- Closes the left side of a cleanroom cabinet with a kinked front. No fastener may show outside.
- Heights are from the floor, depths from the face of the base's front panel.
- The front is upright to 570 high, leans back 10 degrees to a depth of 184 at 1,614, then rises upright to the top at 1,839. The front panels are 10 thick and as wide as the cabinet, so they cover this panel's front edge.
- Rear and top covers fit between the two sides. The cabinet is 760 deep, and its skins end 55 above the floor.
- The frame's top rail, centred 1,814 high, lies against the inner face. M5 screws come through it from inside at depths of 260 and 690 and stand 5 out of it. They carry the panel.
- Catches on the inner face hold it to three lower rails and let it slide up and down.
- Room temperature varies by some kelvin. 40 a year.

At 40 a year this is a job for sheet and a router. I choose 10 mm polypropylene: it needs no paint, stands splashes, and is thick enough to hide its fixings.

The outline runs 10 mm behind the cabinet's front line, so the front panels cover its edge. It runs the full depth and height at rear and top, where the covers fit inside it.

Two blind holes of 6 mm, 7 deep, take heat-set M5 inserts for the screws from the top rail. They leave 3 mm of plastic, so the outside stays whole. The panel weighs about 11 kg. Its centre of gravity lies 420 deep, nearer the front screw, which carries some 67 N; the rear one carries 40 N. Held only at the top, it can grow downward when the room warms.

CAD program (build123d, mm):

```python
"""Left side panel, lying with its inner face on z = 0: y is the height from the floor, and the depth runs toward -x."""

import math
from build123d import *

def sin(angle):
    return math.sin(math.radians(angle))


def cos(angle):
    return math.cos(math.radians(angle))


def tan(angle):
    return math.tan(math.radians(angle))


DEPTH = 760
SKIRT_Z = 55  # lower edge of the skins
BASE_H, CHAMBER_H, CONTROL_H = 515, 530, 225
TILT = 10  # the middle of the front leans back
SKIN = 10
KNEE_Z = SKIRT_Z + BASE_H
STEP_Y, STEP_Z = CHAMBER_H * sin(TILT), CHAMBER_H * cos(TILT)  # depth and height of half the leaning front
BROW_Y, BROW_Z = 2 * STEP_Y, KNEE_Z + 2 * STEP_Z
HEIGHT = BROW_Z + CONTROL_H
INNER_Z = HEIGHT - SKIN
INSERT_HOLE = 6
TUBE = 30
FLOOR_Z = 80  # underside of the lowest rail
SHELF_Z = KNEE_Z - 20  # middle of the second rail
RAIL_Z = (FLOOR_Z + TUBE / 2, SHELF_Z, SHELF_Z + STEP_Z, BROW_Z + TUBE / 2, INNER_Z - TUBE / 2)
SIDE_SCREWS = (260, 690)
UNDER = (Align.CENTER, Align.CENTER, Align.MAX)


def down(z, x=0, y=0):
    return Location((x, y, z), (180, 0, 0))


def drill(places, d, depth):
    with Locations(*places):
        Cylinder(d / 2, depth, align=UNDER, mode=Mode.SUBTRACT)


side = -1

drop = SKIN * tan(TILT / 2)
with BuildPart() as panel:
    with BuildSketch():
        Polygon((SKIN, SKIRT_Z), (DEPTH, SKIRT_Z), (DEPTH, HEIGHT), (BROW_Y + SKIN, HEIGHT), (BROW_Y + SKIN, BROW_Z - drop), (SKIN, KNEE_Z - drop), align=None)
    extrude(amount=SKIN)
    drill([down(0, y, RAIL_Z[-1]) for y in SIDE_SCREWS], INSERT_HOLE, 7)  # for heat-set inserts
    if side < 0:
        mirror(about=Plane.YZ, mode=Mode.REPLACE)

result = panel.part
```
